- Job: the second shaft of a toy's gearbox. It takes the drive from a large gear and passes it to both sides.
- Datum: the gearbox's middle plane, x to the left.
- Bearings: greased moulded holes of 2.1 mm, x = -21.7 to -19.0 and x = 22.1 to 24.2.
- Fixed on it: a clutch fork, bore 1.95 mm, x = -4.2 to -0.7, pushed on from the right; and a gear with its pinion, bore 1.95 mm, x = 8.5 to 16.1, pushed on from the left. Both must stop at these places without a gauge.
- Loose on it: a pinion at x = -18.9 to -13.1 and an arm at x = 16.3 to 21.9, bores 2.1 mm.
- Torque along the shaft, from gear to fork: 10 mN m at most, where the clutch slips. With the motor stalled, the teeth of the gear's pinion push sideways with about 8 N.
- 1,000 rpm, both directions.
- 100,000 a year.

Everything on this shaft has a bore for 2 mm, so the shaft is 2 mm steel. When the clutch slips, it sees 16 x 10/(pi x 8) = 6.4 MPa in torsion. Even with the 8 N taken at mid-span it bends less than 0.1 mm, so soft cold-heading steel is enough.

The two fixed pieces must find their places by themselves. One collar, 2.6 mm across, runs from x = -0.7 to 8.5, and its ends are the two shoulders: fork and gear are pressed up to them from opposite sides. To upset it from 2 mm wire would take 9.2 x (2.6/2)² = 15.5 mm of wire, nearly eight diameters, and free wire buckles beyond about two and a half. So the shaft starts as 2.6 mm wire: the collar keeps that size, and each end is extruded down to 2 mm in two steps, each taking 23% of the area. Extrusion leaves a cone at each end of the collar, on which fork and gear would stop short of their places, so a last blow between closed dies squares both shoulders. This wastes no steel as turning would.

The shaft is 45.5 mm long, from x = -21.5 to 24.0. With the shaft in its drawn place, each end lies 0.2 mm inside its bearing. It can slide 0.2 mm to the right, which brings that end flush, and 0.4 mm to the left, past the gaps on both sides of the arm. The left end then stands 0.2 mm out of the case, but the toy's skin is still 5 mm away. Chamfers of 0.2 mm lead the ends into the bores.

The model, in build123d:

```python
"""Cluster shaft, along z. Its right end is on z = 0, which is x = -21.5 in the gearbox; z runs to the left."""

import math
from build123d import *

RIB_DRAFT = 0.5
SHAFT_D = 2
SHOULDER_D = 2.6
CASE_X = 19.3
THRUST_H = 0.3
THRUST_GAP = 0.1
THRUST_X = CASE_X - THRUST_H  # gears bear on bosses here, and their teeth stay off the walls
GEAR_X = THRUST_X - THRUST_GAP
CLUSTER_X = 8.5
CLUSTER_SHAFT_L = 45.5
CLUSTER_SHAFT_X = -21.5
SHAFT_END = 0.2
PINION_W = 3.2
JAW_L = 11.4
FORK_HUB_L = 3.5
FORK_X = PINION_W - GEAR_X + THRUST_GAP + JAW_L + FORK_HUB_L
BASE = (Align.CENTER, Align.CENTER, Align.MIN)


def slope(angle):
    return math.tan(math.radians(angle))


def post(x, y, d, z0, z1, draft=RIB_DRAFT, on=Plane.XY):
    """A boss, or the pin that cores a hole: d across at z0 and narrowing toward z1."""
    seat = Plane(on.from_local_coords((x, y, z0)), on.x_dir, on.z_dir * (z1 - z0))
    if not draft:
        return Solid.make_cylinder(d / 2, abs(z1 - z0), seat)
    return Solid.make_cone(d / 2, d / 2 - abs(z1 - z0) * slope(draft), abs(z1 - z0), seat)


def cluster_shoulders():
    """Clutch fork and cluster gear are pressed up to them."""
    return [x - CLUSTER_SHAFT_X for x in (FORK_X, CLUSTER_X)]


length = CLUSTER_SHAFT_L
d = SHAFT_D
shoulders = cluster_shoulders()

with BuildPart() as pin:
    Cylinder(d / 2, length, align=BASE)
    chamfer(pin.edges().filter_by(GeomType.CIRCLE), SHAFT_END)
    if shoulders:
        add(post(0, 0, SHOULDER_D, *shoulders, 0))

result = pin.part
```
